The upper arm of a palletizing robot is a welded rectangular tube, 254 by 152.4 mm outside with a 7.94 mm wall, between two round bosses 305 mm across and 1,280 mm apart. Each time the waist accelerates, the arm is twisted by up to 5.8 kN m, which enters through the bosses and tends to push the rectangle out of square. Design the inner stiffener that is welded into the tube 230 mm from each boss's axis, from the open end before the boss goes on. Only the length between the stiffeners has vent holes, yet the whole arm is stress-relieved in a furnace. With two to an arm, we need 240 a year.

A rectangle keeps its corners square if a plate fills it, so I take a flat diaphragm of 6.35 mm S235, cut by laser. It is held along its edges and loaded in its own plane, which suits thin plate.

It measures 237.9 by 136.3 mm, 0.2 mm less than the tube's inside each way. In a tube of exactly nominal size it slides in by hand and still leaves a tight joint for the weld. Rolled tube can be a millimetre or more off, though, and may have a weld bead inside, so the plate as drawn won't enter every tube. Before cutting, measure the inside of each delivery and make the plates 0.2 mm less than the smallest width and height found; where there is a bead, grind a notch for it in the plate's edge. Its corners have a 7.94 mm radius, like the inner corners of the tube as drawn. Rolled corners are often rounder, and the plate would jam in them, so measure these as well and give the plate the largest radius found.

A solid plate would shut the air in beside each boss, and that air would swell in the furnace. A 70 mm hole in the middle joins both end spaces to the vented length. It leaves 33 mm of plate at the narrowest place, so the diaphragm still works as a frame. The edges stay as the laser leaves them, since all of them end up inside the arm.

The model, in CadQuery:

```python
"""Upper diaphragm."""

import cadquery as cq

PLATE_6 = 6.35
WELD_GAP = 0.2  # off the width and the height of a plate that is set into a tube
UPPER_TUBE = (254, 152.4, 7.938)

vent = 70

depth, width, wall = UPPER_TUBE

result = (
    cq.Workplane("XY")
    .rect(depth - 2 * wall - WELD_GAP, width - 2 * wall - WELD_GAP)
    .extrude(PLATE_6)
    .edges("|Z")
    .fillet(wall)
    .faces(">Z")
    .workplane(origin=(0, 0, PLATE_6))
    .hole(vent)
)
```
